This is the right-hand door of a machine's electrical cabinet in oil mist and dust (IP54); 150 a year. Datum is the hinge pin's axis: x toward the cabinet's right side, y inward, z up from its underside. The body's side is at x 21, its front at y 27, its height 1300. Hinge barrels of 14 mm diameter on the axis need a face at x 6 to be joined to.

A 12 mm bulb gasket runs up x -25 and across at z 28 and 1272; its free face is at y -9.5 and wants 1.2 to 3.6 mm of squeeze. The left door shuts last and holds this one. Its edge flange, x -508 to -506, ends at y 13 and must press 1.3 mm into a foam strip, 8 wide and 5 thick, glued to this door. Outside, from z 20 to 1280, a cover strip on the left door closes the slot between the doors; its foam presses on this door's outer face from the free edge to x -490. M6 studs are needed for a lamp at x -200, z 759 and 1001, and for an earth lead at x -90, z 170.

Two seals set this door's depth. I make it a pan of 2 mm DC01, laser cut and folded, then powder coated after welding; at 150 a year that needs no press tool.

The skin's inner face lies at y -7, which squeezes the gasket 2.5 mm. Top, bottom and hinge edges return 22 mm deep to y 13 and stiffen the skin. The hinge flange has its inner face at x 6, for the barrels.

At the free edge the sheet turns in at x -502, 4 mm short of the left door, and then out again as an 11 mm lip. The lip's face is at 13 + 5 - 1.3 = 16.7 mm, so the left door's flange lands on the foam with the right squeeze. This fold runs only from z 45 to 1255, because the gasket's bulb reaches to z 34 and 1266. Above and below, the skin runs on flat over the gasket, and the cover strip's foam, pressing on it from outside, is all that closes the slot there. Three 6 mm holes take self-clinching studs.

The model, in build123d:

```python
"""Right door."""

import math
from build123d import *

SHEET = 2
STUD_D = 6
DOOR_Z, DOOR_REACH, DOOR_EDGE, DOOR_FACE, DOOR_TIP = (14, 1286), 502, 8, -9, 13
MEETING_Z, MEETING_LIP, MEETING_SEAL = (45, 1255), 11, (8, 5)
SEAL_SQUEEZE = 1.3
DOOR_EARTH = (90, 170)
DOOR_LAMP_AT, DOOR_LAMP = (200, 880), (30, 220, 16)  # the lamp's middle, and its size
LUG = 11
CUT, MIDDLE = Mode.SUBTRACT, [(0, 0)]


def across(along, at):
    return {"x": Plane.YZ.offset(at), "y": Plane.XZ.offset(-at), "z": Plane.XY.offset(at)}[along]


def pull(sketch, span, along, mode, at=MIDDLE):
    """Extrudes the sketch over the span, and patterns it at the given places."""
    plane = across(along, 0)
    feature = extrude(sketch.sketch, amount=span[1] - span[0], dir=[float(along == a) for a in "xyz"], mode=Mode.PRIVATE)
    with Locations(*[plane.from_local_coords(tuple(p)) for p in at]):
        add(feature, mode=mode)


def grid(nx, dx, ny=1, dy=0, at=(0, 0)):
    return [(at[0] + (i - (nx - 1) / 2) * dx, at[1] + (j - (ny - 1) / 2) * dy) for i in range(nx) for j in range(ny)]


def pad(w, h, span, at=MIDDLE, r=0, along="z", mode=Mode.ADD):
    """Extruded rectangles, with corners of radius r."""
    with BuildSketch(across(along, span[0])) as sketch:
        if 2 * r >= min(w, h):
            SlotOverall(max(w, h), min(w, h), rotation=90 * (h > w))
        elif r:
            RectangleRounded(w, h, r)
        else:
            Rectangle(w, h)
    pull(sketch, span, along, mode, at)


def block(x, y, z, mode=Mode.ADD):
    pad(abs(x[1] - x[0]), abs(y[1] - y[0]), z, [(sum(x) / 2, sum(y) / 2)], mode=mode)


def boss(d, span, at=MIDDLE, along="z", mode=Mode.ADD):
    with BuildSketch(across(along, span[0])) as sketch:
        Circle(d / 2)
    pull(sketch, span, along, mode, at)


def holes(d, span, at=MIDDLE, along="z"):
    boss(d, span, at, along, CUT)


def prism(points, span, along="z", mode=Mode.ADD, radii=()):
    """An extruded outline; radii round its corners, one for each point."""
    with BuildSketch(across(along, span[0])) as sketch:
        with BuildLine():
            Polyline(*points, close=True)
        make_face()
        for r in set(radii) - {0}:
            corners = [p for p, radius in zip(points, radii) if radius == r]
            fillet([v for v in sketch.vertices() if any(math.dist((v.X, v.Y), p) < 1e-4 for p in corners)], r)
    pull(sketch, span, along, mode)


def folded(points, t, span, along, side=1, r=None):
    """Bent sheet: one face follows the points, and the metal lies to their left (side -1: right). Inside radius r, or t."""
    r, face = r or t, [Vector(*p) for p in points]
    ways = [(b - a).normalized() for a, b in zip(face, face[1:])]
    normals = [Vector(-w.Y, w.X) * side for w in ways]
    mitres = [normals[0], *((a + b) / (1 + a.dot(b)) for a, b in zip(normals, normals[1:])), normals[-1]]
    other = [p + m * t for p, m in zip(face, mitres)]
    outside = [a.cross(b).Z * side > 0 for a, b in zip(ways, ways[1:])]
    radii = [0, *(r + t * o for o in outside), 0, 0, *(r + t * (not o) for o in outside[::-1]), 0]
    prism([(p.X, p.Y) for p in face + other[::-1]], span, along, radii=radii)


def lug_places(size, at=(0, 0)):
    return grid(1, 0, 2, size[1] + 2 * LUG, at)


MEETING_Y = DOOR_TIP + MEETING_SEAL[1] - SEAL_SQUEEZE


def door_pan(side, meeting_edge):
    bend, skin, (low, high) = 2 * SHEET, (DOOR_FACE, DOOR_FACE + SHEET), DOOR_Z
    far, near = -side * (DOOR_REACH - bend), side * (DOOR_EDGE - bend)
    folded([(DOOR_TIP, high), (DOOR_FACE, high), (DOOR_FACE, low), (DOOR_TIP, low)], SHEET, (far, near), "x")
    folded([(far, DOOR_FACE), (side * DOOR_EDGE, DOOR_FACE), (side * DOOR_EDGE, DOOR_TIP)], SHEET, (low + bend, high - bend), "z", side)
    folded([(0, DOOR_FACE), (-side * DOOR_REACH, DOOR_FACE), *meeting_edge], SHEET, MEETING_Z, "z", -side)
    for z in ((low + bend + SHEET, MEETING_Z[0] - SHEET), (MEETING_Z[1] + SHEET, high - bend - SHEET)):
        block((far, -side * (DOOR_REACH + 1)), skin, z)  # the skin runs on over the gasket
    holes(STUD_D, skin, [(-side * DOOR_EARTH[0], DOOR_EARTH[1])], "y")


with BuildPart() as door:
    door_pan(1, [(-DOOR_REACH, MEETING_Y), (-DOOR_REACH - MEETING_LIP, MEETING_Y)])
    holes(STUD_D, (DOOR_FACE, DOOR_FACE + SHEET), [(-x, z) for x, z in lug_places(DOOR_LAMP, DOOR_LAMP_AT)], "y")

result = door.part
```
